- Joins the left rear wing panel of a 1.8 kg drone to the hull's back.
- Datum: hull centreline on the flat seat; x aft, y outboard, z up.
- Seat: x −1.8 to 47.3; hull side at y 47.5. A matching block fills the other half.
- M2.5 inserts below the seat at x 6 and 37, y 7.7 and 28. An 8 mm cable hole at x 22, y 18.
- Wing: flat-bottomed, 13.5% thick, chord 108 mm at y 53, leading edge there at x 0 and underside 0.3 mm below the seat, swept 16.3°, dihedral 0.5°. The panel begins at y 72; its flap, behind 56% of chord, at y 78.
- Panel fittings: 7 mm square spar sleeve, 35 long, at 16% of chord; 17 mm aft of it an 8 mm socket grommet; 32 mm aft a 2.5 mm pin; 8.4 mm aft the panel's 7 mm tongue, with a screw from below. Above the wing's underside, the axes of sleeve, grommet and pin lie at 4.9, 6.4 and 5.4 mm, and the tongue's lower face at 1.9 mm.
- Landing: 23 N upward, 0.46 m from the centreline, at x 0.22 m.
- Sun and salt water. 100 a year.

The landing governs: 23 N at 0.46 m is 10.6 N m about the centreline, far more than a seat 48 mm long likes. I make a tongue that reaches to 0.4 mm from the centreline, so the four screws get all the lever there is; bending alone then pulls the outer pair with about 180 N each. The load also lies 0.2 m aft of the screws' middle, and twists the seat with 4.5 N m. Over the 31 mm between the outer screws that puts up to 145 N more on the rear one, about 325 N in all, and takes as much off the front one. Round a 3.5 mm insert, 4 mm long, this makes 7 MPa of shear, which ASA bears.

The tongue is cored from below for weight and for the cable. The core's rear pocket is 25 mm long and ends at y 45.4, over the seat and 2.1 mm inside the hull's side. At 30 mm it would end 2.9 mm outside, and let salt water in to the cable hole. Its front and rear walls stay 4 mm thick and about 16 mm tall, because they carry the bending. With the roof they see about 20 MPa, and the twist adds some 3 MPa to the rear one: a little over half of what ASA stands.

Outboard, the tongue blends into the full wing section, solid round the spar sleeve. The pin's hole is 2.8 mm, so that spar and pin don't fight. The pocket for the panel's own tongue leaves room above and below: the screw holds the panel in and takes no lift.

Printed in ASA lying on its seat, so bending runs along the layers, then painted to seal it. A mould for a hundred such shapes wouldn't pay.

The model, in build123d:

```python
"""Left root block. The origin lies on the seat, 53 mm outboard of the hull's centreline; x runs aft, z up, and outboard is -y. Drawn as the right block, then mirrored."""

import math
from build123d import *

LEFT = -1
GLUE = 0.1  # bond line
CLEAR = {1.6: 1.8, 2: 2.4, 2.5: 2.9, 3: 3.4}  # clearance holes
ROOT_Y, PANEL_SPAN, ROOT_CHORD, TIP_CHORD, SWEEP = 53, 404, 108, 88, 16.3
REAR_DIHEDRAL = 0.5
FOIL_NOSE, FOIL_TAIL = 0.053, 0.013  # heights in chords
FOIL_UPPER = [(0.006, 0.07), (0.025, 0.089), (0.07, 0.111), (0.14, 0.128), (0.25, 0.135), (0.37, 0.127), (0.5, 0.107)]  # straight from there on
FOIL_LOWER = [(0.006, 0.038), (0.025, 0.023), (0.07, 0.01), (0.15, 0.002), (0.25, 0)]
SEAM_V = 19
HINGE_AT = 0.56
FLAP_FROM = 25
FLAP_END_GAP = 1.6
SPAR_AT = 0.16
SPAR_W = 4.9
SPAR_SIZE = 6
SPAR_IN = 36
SLEEVE_SIZE = 7
SLEEVE_FROM = 1.5
SLEEVE_LENGTH = 35
PIN_PLAY = 0.3
PLUG_OFFSET = 17
SOCKET_LENGTH = 10
PIN_OFFSET = 32
PIN_D = 2.5
GROMMET_D, GROMMET_FLOOR, LOOM_D = 8, 0.8, 7  # the socket floats in rubber, and passes the root's duct
LATCH_OFFSET = 8.4
LATCH_WIDTH = 7
LATCH_LENGTH = 11
LATCH_SCREW_IN = 6.5
SHEAR_HEAD_D = 4.9
TONGUE_FROM, TONGUE_TO, TONGUE_FRONT_H, TONGUE_REAR_H, TONGUE_EDGE, CENTRE_GAP = -1.5, 47, 16.8, 15.4, 5, 0.4
ROOT_SCREWS = [(u, y) for u in (6, 37) for y in (7.7, 28)]
ROOT_SCREW_SEAT = 11
STUB_FROM = -4.5
BLOCK_WALL = 1.4
BLOCK_WEB = 4  # the tongue's front and rear walls carry the panel's bending to the screws
REAR_LIFT = Pos(0, 0, -0.3) * Rot(REAR_DIHEDRAL, 0, 0)
ALONG_Y = Rot(-90, 0, 0)


def tan(degrees):
    return math.tan(math.radians(degrees))


def point(place, *xyz):
    return (place * Pos(*xyz)).position


def way(place, *xyz):
    return (point(place, *xyz) - place.position).normalized()


def block(x0, x1, y0, y1, z0, z1, place=Location()):
    return Solid.make_box(x1 - x0, y1 - y0, z1 - z0, Plane(place * Pos(x0, y0, z0)))


def bore(d, a, b, place=Location()):
    a, b = point(place, *a), point(place, *b)
    return Solid.make_cylinder(d / 2, (b - a).length, Plane(a, z_dir=b - a))


def chord(v):
    return ROOT_CHORD + (TIP_CHORD - ROOT_CHORD) * v / PANEL_SPAN


def foil_point(along, high, v):
    return Vector(v * tan(SWEEP) + along * chord(v), v, high * chord(v))


BACK_SLOPE = (FOIL_UPPER[-1][1] - FOIL_TAIL) / (1 - FOIL_UPPER[-1][0])


def foil_side(upper, v, inset=0.0, tail=1.0, nose_gap=0.0):
    """One side of the section at v, from the nose to tail: a spline and a straight."""
    rows = [(0, FOIL_NOSE), *(FOIL_UPPER if upper else FOIL_LOWER)]
    up = 1 if upper else -1
    points = [foil_point(*row, v) for row in rows]
    tangents = [Vector(0, 0, up), Vector(1, 0, -BACK_SLOPE * upper).normalized()]
    ways = [tangents[0], *(((b - a) / (b - a).length ** 2 + (c - b) / (c - b).length ** 2).normalized() for a, b, c in zip(points, points[1:], points[2:])), tangents[1]]
    moved = [p + Vector(t.Z, 0, -t.X) * (up * inset) for p, t in zip(points, ways)]
    moved[0] += Vector(0, 0, up * nose_gap)
    end = foil_point(tail, 0, v).X
    steps = [0]
    for a, b in zip(rows, rows[1:]):
        steps.append(steps[-1] + math.dist(a, b))
    spline = Edge.make_spline(moved, [t * chord(v) for t in ways], parameters=steps, scale=False)
    return spline, Edge.make_line(moved[-1], moved[-1] + tangents[1] * ((end - moved[-1].X) / tangents[1].X))


def closed(first, second):
    """Two sides of a section, joined at nose and tail."""
    ends = [(first[1] @ 1, second[1] @ 1), (second[0] @ 0, first[0] @ 0)]
    links = [[Edge.make_line(a, b)] if (a - b).length > 1e-6 else [] for a, b in ends]
    return Wire([*first, *links[0], *second[::-1], *links[1]])


def foil(v0, v1, inset=0.0, tail=1.0, nose_gap=0.0):
    return Solid.make_loft([closed(*(foil_side(upper, v, inset, tail, nose_gap) for upper in (True, False))) for v in (v0, v1)], ruled=True)


def plan_prism(outline, w0=-5.0, w1=25.0):
    """A prism over corners given as (chords aft, mm further aft, v)."""
    points = [foil_point(along, 0, v) + Vector(more, 0, w0) for along, more, v in outline]
    return Solid.extrude(Face(Wire.make_polygon(points)), (0, 0, w1 - w0))


def square_to(y_dir, origin, z_dir=Vector(0, 0, 1)):
    x_dir = y_dir.cross(z_dir).normalized()
    return Plane(origin, x_dir, x_dir.cross(y_dir)).location


SPAR = square_to(foil_point(SPAR_AT, 0, PANEL_SPAN) - foil_point(SPAR_AT, 0, 0), foil_point(SPAR_AT, 0, SEAM_V) + Vector(0, 0, SPAR_W))
PLUG_Y = -PLUG_OFFSET * way(SPAR, 1, 0, 0).Y / way(SPAR, 0, 1, 0).Y  # where the plug's axis crosses the seam
PLUG = SPAR * Pos(PLUG_OFFSET, PLUG_Y, 1.5) * ALONG_Y
PIN = SPAR * Pos(PIN_OFFSET, PLUG_Y * PIN_OFFSET / PLUG_OFFSET, 0.5) * ALONG_Y
LATCH = SPAR * Pos(LATCH_OFFSET, PLUG_Y * LATCH_OFFSET / PLUG_OFFSET - LATCH_SCREW_IN, -SPAR_SIZE / 2)  # under the tongue that the shear screw holds


def handed(part, side):
    with BuildPart() as mirrored:
        add(part)
        if side == LEFT:
            mirror(about=Plane.XZ, mode=Mode.REPLACE)
    return mirrored.part


def square_bar(size, y0, y1, place=SPAR):
    return block(-size / 2, size / 2, y0, y1, -size / 2, size / 2, place)


def stub(v0):
    """The full section at a root, up to the seam and, behind the hinge, up to the flap."""
    with BuildPart() as part:
        add(foil(v0, FLAP_FROM - FLAP_END_GAP))
        fillet(part.edges().sort_by(Axis.X)[-1], 2)
        add(plan_prism([(0, -5, SEAM_V), (HINGE_AT, -0.4, SEAM_V), (HINGE_AT, -0.4, 40), (0, -5, 40)]), mode=Mode.SUBTRACT)
    return part.part


def sleeve_seat(place=SPAR):
    return square_bar(SLEEVE_SIZE + 2 * GLUE, -SLEEVE_FROM - SLEEVE_LENGTH, 5, place)


def panel_sockets(place=Location()):
    """Room for a panel's spar, plug, pin and tongue. The shear screw seats on the tongue, and only its head stands in the root: it holds the panel in and takes no lift."""
    return [sleeve_seat(place * SPAR),
            bore(GROMMET_D + GLUE / 2, (0, 0, 3), (0, 0, -SOCKET_LENGTH - GROMMET_FLOOR), place * PLUG), bore(LOOM_D, (0, 0, 0), (0, 0, -SPAR_IN), place * PLUG),
            bore(PIN_D + PIN_PLAY, (0, 0, 3), (0, 0, -10.5), place * PIN),
            block(-LATCH_WIDTH / 2 - 0.2, LATCH_WIDTH / 2 + 0.2, LATCH_SCREW_IN - LATCH_LENGTH - 0.5, LATCH_LENGTH, -0.25, SPAR_SIZE + 0.3, place * LATCH),
            bore(SHEAR_HEAD_D, (0, 0, -4), (0, 0, 1), place * LATCH)]


def tongue_section(v, front=TONGUE_FROM, rear=TONGUE_TO, front_h=TONGUE_FRONT_H, rear_h=TONGUE_REAR_H, floor=0.0):
    with BuildSketch(Plane.XZ.offset(-v)) as section:
        Polygon((front, floor), (rear, floor), (rear, rear_h), (front, front_h), align=None)
        fillet(section.vertices().sort_by(Axis.Y)[-2:], TONGUE_EDGE)
    return section.sketch


side = LEFT

inner = CENTRE_GAP - ROOT_Y
with BuildPart() as part:
    add(stub(STUB_FROM).moved(REAR_LIFT))
    split(bisect_by=Plane.XY)
    extrude(tongue_section(inner), amount=STUB_FROM + 0.5 - inner, dir=(0, 1, 0))
    loft([tongue_section(STUB_FROM + 0.5), tongue_section(SEAM_V - 1, 9, 56, 11.5, 10.5, 4)])
    with BuildSketch():  # cored out from below
        with Locations((TONGUE_FROM + BLOCK_WEB, inner + BLOCK_WALL)):
            RectangleRounded(TONGUE_TO - TONGUE_FROM - 2 * BLOCK_WEB, 31, 2, align=(Align.MIN, Align.MIN))
        with Locations((21.5, inner + 20)):
            RectangleRounded(TONGUE_TO - BLOCK_WEB - 21.5, 25, 2, align=(Align.MIN, Align.MIN))  # ends inside the hull's side, to keep salt water out
        for u, y in ROOT_SCREWS:
            with Locations((u + (-3 if u < 20 else 4), y - ROOT_Y)):
                SlotOverall(7.5 + (6 if u < 20 else 8), 7.5, mode=Mode.SUBTRACT)
    extrude(amount=TONGUE_REAR_H - 2.4, mode=Mode.SUBTRACT)
    with Locations(*[(u, y - ROOT_Y, TONGUE_FRONT_H) for u, y in ROOT_SCREWS]):
        CounterBoreHole(CLEAR[2.5] / 2, 2.5, TONGUE_FRONT_H - ROOT_SCREW_SEAT)
    add(panel_sockets(REAR_LIFT), mode=Mode.SUBTRACT)

result = handed(part.part, side)
```
